Top cover of a meat chopper's cabinet, 1,100 x 640 mm, washed down daily. Coordinates are x,y from its centre.

M5 screws into the welded frame:
- y -305: x ±528, -220, -38, 167, 361
- y 305: x ±528, -352, -38, 167
- ends: (535,-179), (535,60), (-535,179), (-535,-60), (-527,120)
- figure's rails: (93,-120), (527,-120), (215,290), (510,290)

M10: ring posts (-483.5,-304), (-146.5,304); pedestals (116,-63.5), (116,6.5), (90,44.5), (90,114.5). M6: (-125,0), (-125,80). M4: (112,-252), (112,-200), (492,75), (492,145).

Welded-on upstands, 2 mm thick, surround two openings: round, 110 outside, at (-315,0); rectangular, 100 x 160, at (321,25.5). A 16 mm cable spigot passes at (492,110). An M5 stainless stud for the cover's earth wire is welded to the underside at (470,10); it needs no hole.

Pedestal bolts pull against a plate directly beneath. 200 a year.

Daily washing asks for a flat sheet without seams, in stainless 304. The pedestals clamp through it onto a plate below, so chopping does not bend the sheet there and 2 mm is enough.

The laser cuts the outline and every hole in one setting. The frame underneath is welded and its threads scatter, so the holes are wide: 7 mm for M5, 8 for M6 and 12 for M10. The M4 holes, which only take switch and breaker boxes, are 4.8 mm.

The two large openings match the insides of their upstands: 106 mm round, and 96 x 156 mm with 2 mm corners. No ledge is left inside to hold water. The cable spigot gets 17 mm.

There are no folds, and the outer corners have a 1 mm radius. The sheet is passivated after the upstands and the earth stud are welded on.

The part in FreeCAD (millimetres):

```python
"""Deck."""

from math import cos, radians, sin

import FreeCAD as App
import Part
from FreeCAD import Vector

SIDES = (-1, 1)
LOOSE = {4: 4.8, 5: 7, 6: 8, 10: 12}                                # holes that take up the welded frame's scatter
LENGTH = 1100
WIDTH = 640
DECK_T = 2
SHEET_SCREW, SCREW_EDGE = 5, 15
SCREW_X, SCREW_Y = LENGTH / 2 - SCREW_EDGE, WIDTH / 2 - SCREW_EDGE
CORNER_SCREW_X = 528      # clear of the rails' mitres
LEFT_DECK_X = (-CORNER_SCREW_X, -220, -38, 167, 361, CORNER_SCREW_X)
RIGHT_DECK_X = (-CORNER_SCREW_X, -352, -38, 167, CORNER_SCREW_X)
SWITCH_X = 112
SWITCH_Y = -226
SWITCH_SCREWS = 52
COLLAR_SIZE = (100, 160)
COLLAR_WALL = 2
COLLAR_X = 321
SPINDLE_COLLAR_D = 110
BOARD_X = -315
ANVIL_X = -125
ANVIL_Y = 40
ANVIL_SCREW_PITCH = 80
POST_ANGLES, POST_Y = (241, 61), 304
POST_R = POST_Y / sin(radians(POST_ANGLES[1]))
ARMS = {"left": (116, 0, 6), "right": (90, 108, 20)}      # pivot x, y, and the bend toward the left
ARM_T = 10
BOSS_L = 43
BOSS_GAP = 2
BUSH_FLANGE_T = 1.5
FOOT_BOLTS = 70
SWIVEL_W = 40
ROD_OFFSET = ARM_T / 2 + BOSS_GAP + BUSH_FLANGE_T + SWIVEL_W / 2
ROD_Y = {side: y - ROD_OFFSET for side, (x, y, bend) in ARMS.items()}      # each rod pushes in line with the middle of its pedestal
BREAKER_X = 492
BREAKER_Y = 110
BREAKER_SCREWS = 70
BREAKER_SPIGOT = (16, 10)
BUST_Y = 85
TORSO_HALF = 182
LEFT_RAIL_SCREW_X, RIGHT_RAIL_SCREW_X, RAIL_SCREW_OUT = (93, 527), (215, 510), 23


def polar(radius, angle, x=0):
    return x + radius * cos(radians(angle)), radius * sin(radians(angle))


def rounded_block(length, width, radius, x, y, z, height):
    block = Part.makeBox(length, width, height, Vector(x - length / 2, y - width / 2, z))
    return block.makeFillet(radius, [e for e in block.Edges if e.BoundBox.ZLength > height / 2])


POSTS = [polar(POST_R, angle, BOARD_X) for angle in POST_ANGLES]
LEFT_RAIL_Y, RIGHT_RAIL_Y = BUST_Y - TORSO_HALF, BUST_Y + TORSO_HALF
LEFT_RAIL_SCREWS = [(x, LEFT_RAIL_Y - RAIL_SCREW_OUT) for x in LEFT_RAIL_SCREW_X]
RIGHT_RAIL_SCREWS = [(x, RIGHT_RAIL_Y + RAIL_SCREW_OUT) for x in RIGHT_RAIL_SCREW_X]
REAR_SCREWS = [(SCREW_X, -179), (SCREW_X, 60), LEFT_RAIL_SCREWS[1]]      # the front has the same, turned half round
DECK_SCREWS = [*((x, -SCREW_Y) for x in LEFT_DECK_X), *((x, SCREW_Y) for x in RIGHT_DECK_X), *REAR_SCREWS[:2], *((-x, -y) for x, y in REAR_SCREWS)]
PEDESTAL_Y = {side: y - ARM_T / 2 - BOSS_GAP - BOSS_L / 2 for side, (x, y, bend) in ARMS.items()}
PEDESTAL_BOLTS = [(ARMS[side][0], y + s * FOOT_BOLTS / 2) for side, y in PEDESTAL_Y.items() for s in SIDES]
SWITCH_BOLTS = [(SWITCH_X, SWITCH_Y + s * SWITCH_SCREWS / 2) for s in SIDES]
COLLAR_Y = sum(ROD_Y.values()) / 2
BREAKER_BOLTS = [(BREAKER_X, BREAKER_Y + s * BREAKER_SCREWS / 2) for s in SIDES]
ANVIL_SCREWS = [(ANVIL_X, ANVIL_Y + s * ANVIL_SCREW_PITCH / 2) for s in SIDES]

deck = rounded_block(LENGTH, WIDTH, 1, 0, 0, 0, DECK_T)

CUT_Z, CUT_H = -1, DECK_T + 2
cutters = []
for places, thread in ((DECK_SCREWS + LEFT_RAIL_SCREWS + RIGHT_RAIL_SCREWS, SHEET_SCREW), (POSTS + PEDESTAL_BOLTS, 10),
                       (SWITCH_BOLTS + BREAKER_BOLTS, 4), (ANVIL_SCREWS, 6)):
    for x, y in places:
        cutters.append(Part.makeCylinder(LOOSE[thread] / 2, CUT_H, Vector(x, y, CUT_Z)))
# under the disc
cutters.append(Part.makeCylinder(SPINDLE_COLLAR_D / 2 - COLLAR_WALL, CUT_H, Vector(BOARD_X, 0, CUT_Z)))
# under the bust
cutters.append(rounded_block(*(size - 2 * COLLAR_WALL for size in COLLAR_SIZE), COLLAR_WALL, COLLAR_X, COLLAR_Y, CUT_Z, CUT_H))
# for the earth wires, under the breaker box
cutters.append(Part.makeCylinder(BREAKER_SPIGOT[0] / 2 + 0.5, CUT_H, Vector(BREAKER_X, BREAKER_Y, CUT_Z)))

result = deck.cut(cutters)
Part.show(result)
```
